Four of these hold up the work deck of a mobile robot's cabinet; we need 160 a year.

Datum: the point where the cabinet's two outer faces would meet, and the post's lower end. The post stands between a 6 mm floor plate and a 15 mm deck, 447 mm apart, and is screwed through each with two M6, which sit 7 mm from one outer face and 55 mm from the other. The cabinet's corner is rounded to 45 mm.

On each side a 2 mm wall panel must lie flush with the outer face. Its edge is 63 mm from the datum, and its M5 screws are 77 mm from it, at heights of 73 and 387 mm. Panels come off for service.

At two neighbouring corners a cable of up to 4 mm drops through the deck, 32 mm from one outer face and 13 mm from the other, and must get into the cabinet through a rubber grommet, which takes a 20 mm hole in a 3 mm wall.

Load: 550 N down or 200 N up, from the robot arm on the deck.

All the joints run along the post, so a single extruded section can hold them. At 160 posts, some 72 m a year, one die pays for itself, and each post is then only sawn, drilled and tapped. The alloy is 6063-T6, which extrudes thin hollow shapes well.

The section is a closed tube, 62 × 62 mm with a 3 mm wall and the 45 mm outer corner. Compression hardly matters: 550 N on more than 600 mm² is under 1 MPa. The hollow doubles as the cable's way down. Both inner faces get a 20 mm exit hole, so that one part fits every corner.

Two bosses carry 5 mm cores, straight from the die, which are tapped M6 for 17 mm at both ends.

A lip 25 mm wide runs along each side, set back 2 mm so that the panel lies flush. It is 5 mm thick, which gives the M5 screws a full diameter of thread and leaves no loose nuts when a panel comes off.

The part in OpenSCAD (millimetres):

```openscad
/* Corner post. The cabinet's outer faces meet at x = y = 0; the post's lower end is at z = 358, not at 0. */

$fn = 192;
eps = 0.01;

tap_drill_6 = 5;
base_h = 352;

cab_r = 45;
cab_floor = 6;

deck_t = 15;
deck_z = 820;

floor_top = base_h + cab_floor;
deck_low = deck_z - deck_t;

post_side = 62;
post_wall = 3;
post_lip = 25;
post_lip_t = 5;
post_port = 7;
post_boss = 12;
post_boss_r = 3;
post_thread = 17;
post_thread_d = 6;
post_duct = 20;
post_duct_z = 660;

panel_t = 2;
panel_screw_in = 15;
panel_screw_d = 5;
panel_screw_zs = [431, 745];

post_port_at = [post_side - post_port, post_port];

// The post is symmetric about the plane x = y.
module both_sides() {
    children();
    mirror([1, -1, 0]) children();
}

module post_outline() {
    intersection() {
        square(post_side);
        union() {
            translate([cab_r, cab_r]) circle(r = cab_r);
            translate([cab_r, 0]) square([post_side - cab_r, post_side]);
            translate([0, cab_r]) square([post_side, post_side - cab_r]);
        }
    }
}

module post_section() {
    difference() {
        union() {
            difference() {
                post_outline();
                offset(delta = -post_wall) post_outline();
            }
            both_sides() {
                translate(post_port_at)
                    offset(r = post_boss_r)
                        square(post_boss - 2 * post_boss_r, center = true);
                translate([post_side - eps, panel_t])
                    square([post_lip + eps, post_lip_t]);
            }
        }
        both_sides()
            translate(post_port_at) circle(d = tap_drill_6);
    }
}

module port_threads() {
    for (z = [floor_top - eps, deck_low - post_thread])
        translate([post_port_at[0], post_port_at[1], z])
            cylinder(d = post_thread_d, h = post_thread + eps);
}

module lip_screws() {
    for (z = panel_screw_zs)
        translate([post_side + panel_screw_in, panel_t - eps, z])
            rotate([-90, 0, 0])
                cylinder(d = panel_screw_d, h = post_lip_t + 2 * eps);
}

// the cable's way into the cabinet, on either inner face
module cable_duct() {
    translate([post_side + eps, post_side / 2 + 4, post_duct_z])
        rotate([0, -90, 0])
            cylinder(d = post_duct, h = post_wall + 2 * eps);
}

difference() {
    translate([0, 0, floor_top])
        linear_extrude(height = deck_low - floor_top)
            post_section();
    both_sides() {
        port_threads();
        lip_screws();
        cable_duct();
    }
}
```
